The back of a wafer-frame cassette must be closed and braced so that its two side walls can't lean, while a mapping beam still sees 13 slots. From the centre line (x), the table (z) and the walls' rear edges (y 0, positive to the rear), in mm: the edges run from x ±182.2 to ±197.2, with M2.5 threads at x ±190.2, z 28 and 164; the frames reach y −2 and lie between z 32.7 and 154.2; a roof sheet ends at y −1.5 with its top at z 173.5. The beam needs a strip 40 wide on the centre line, and no more than 5 mm may be added behind the walls. Expect 15 to 60 °C, wiping with water, and 600 pieces a year.

One flat sheet screwed at four corners stops the walls from leaning, so this is a laser-cut and folded part. I choose 5052-H32 because it bends without cracking, and anodise it black.

The thickness follows from the screws. Countersinks 5.6 mm wide go 1.35 mm deep, and 2 mm sheet leaves 0.65 mm under them; 1.5 mm would leave a knife edge. The heads lie flush, so only 2 mm is added behind the walls.

Ears 146 mm high reach out over the walls' rear edges. Between them the sheet is 161 mm high, with a lip folded 10 mm forward at top and bottom to stiffen it. The lips are 362 mm wide and stay 1.2 mm inside the line of the walls' inner edges. The upper one lies 1 mm above the roof sheet and closes the gap behind it. The window is 45 × 130 mm, from z 31 to 161, so it shows every frame.

The model, in build123d:

```python
"""Rear cover. Its inner face lies on y = 0; the lips point forward. z = 0 is its mid-height, 96 mm above the table."""

from build123d import *

WIDTH = 394.4
EDGE_X = 7  # from the walls' outer faces to the line of the screws
REAR_T = 2
REAR_H = 161
EAR_H = 146
EAR_R = 2
LIP_W, LIP_L, LIP_R = 362, 12, 2
WINDOW = (45, 130, 5)
REAR_SCREWS = 136
REAR_HOLE = 2.9
REAR_SINK = 5.6


def pair(middle, apart):
    return middle - apart / 2, middle + apart / 2


def facing(normal, *points):
    """Places on a face with this outward normal, for holes."""
    return Locations(*[Plane(point, z_dir=normal) for point in points])


with BuildPart() as cover:
    with BuildSketch(Plane.YZ) as section:
        with Locations((REAR_T, 0)):
            Rectangle(LIP_L, REAR_H, align=(Align.MAX, Align.CENTER))
        fillet(section.vertices().group_by(Axis.X)[-1], LIP_R + REAR_T)
        RectangleRounded(2 * LIP_L, REAR_H - 2 * REAR_T, LIP_R, align=(Align.MAX, Align.CENTER), mode=Mode.SUBTRACT)
    extrude(amount=LIP_W / 2, both=True)
    with BuildSketch(Plane.XZ):  # ears, which lie on the walls' rear edges
        RectangleRounded(WIDTH, EAR_H, EAR_R)
    extrude(amount=-REAR_T)
    with BuildSketch(Plane.XZ):
        RectangleRounded(*WINDOW)
    extrude(amount=-REAR_T, mode=Mode.SUBTRACT)
    with facing((0, 1, 0), *[(x, REAR_T, z) for x in pair(0, WIDTH - 2 * EDGE_X) for z in pair(0, REAR_SCREWS)]):
        CounterSinkHole(REAR_HOLE / 2, REAR_SINK / 2, REAR_T, 90)

result = cover.part
```
